Each arm of a drone carries a white position lamp under its motor. Design the cover that protects the lamp and lets its light out to the sides and downwards.

Measure down from the underside of the motor plate, on the motor's axis. The round lamp board is 32 mm across and lies from 10 to 11.6 mm. Two M3 threaded standoffs end at 29.6 mm, 12 mm to either side of the axis, square to the arm. The lamp's two thin wires leave towards the arm about 4 mm below the plate. The arm's end is 36 mm from the axis.

Rain will blow in, so water must find its way out. The cover sits in the propeller's wash and sees sun and salt. It comes off whenever a motor is changed. Yearly need: 300.

Light has to pass through the wall, and the cover is handled at every motor change, so it is polycarbonate, which is tough and clear enough even when smoked. Plain polycarbonate yellows and turns brittle in the sun, so the rod must be a UV-stabilised grade. A round cup turned from rod needs no mould at 300 a year.

The bore is 32.8 mm, 0.4 mm clear of the board all round. With a 1.6 mm wall the outside is 36 mm, well short of the arm's end. The 2.4 mm floor rests on the two standoffs and takes an M3 screw into each.

The cup is 31.6 mm high. Its rim therefore stops 0.4 mm below the motor plate: the screws clamp the floor and never press the rim against metal. A notch 6 mm wide and 8 mm deep in the rim lets the wires out towards the arm. A 3.4 mm hole in the middle of the floor, the lowest point, drains it.

The part in CadQuery (millimetres):

```python
"""Lamp pod. z = 0 is the underside of its floor, 32 mm below the motor plate; z points up to the plate, and the arm lies towards -x."""

import cadquery as cq

CLEAR = {2: 2.4, 3: 3.4, 4: 4.5, 6: 6.6}
POD_D, POD_H, POD_WALL, POD_FLOOR, POD_NOTCH = 36, 31.6, 1.6, 2.4, (6, 8)
LAMP_POSTS = [(0, -12), (0, 12)]
POD_HOLES = LAMP_POSTS + [(0, 0)]  # two screws and a drain


def turned(profile):
    """Revolves (diameter, height) corners about the plane's z."""
    points = [(d / 2, z) for d, z in profile]
    return cq.Workplane("XZ").polyline(points).close().revolve(360, (0, 0), (0, 1))


bore = POD_D - 2 * POD_WALL
pod = turned([(0, 0), (POD_D - 1, 0), (POD_D, 0.5), (POD_D, POD_H), (bore, POD_H), (bore, POD_FLOOR), (0, POD_FLOOR)])
holes = cq.Workplane("XY").pushPoints(POD_HOLES).circle(CLEAR[3] / 2).extrude(POD_FLOOR)
notch = (
    cq.Workplane("XY", origin=(-POD_D / 2, 0, POD_H - POD_NOTCH[1]))
    .rect(8, POD_NOTCH[0])
    .extrude(POD_NOTCH[1])
)

result = pod.cut(holes).cut(notch)
```
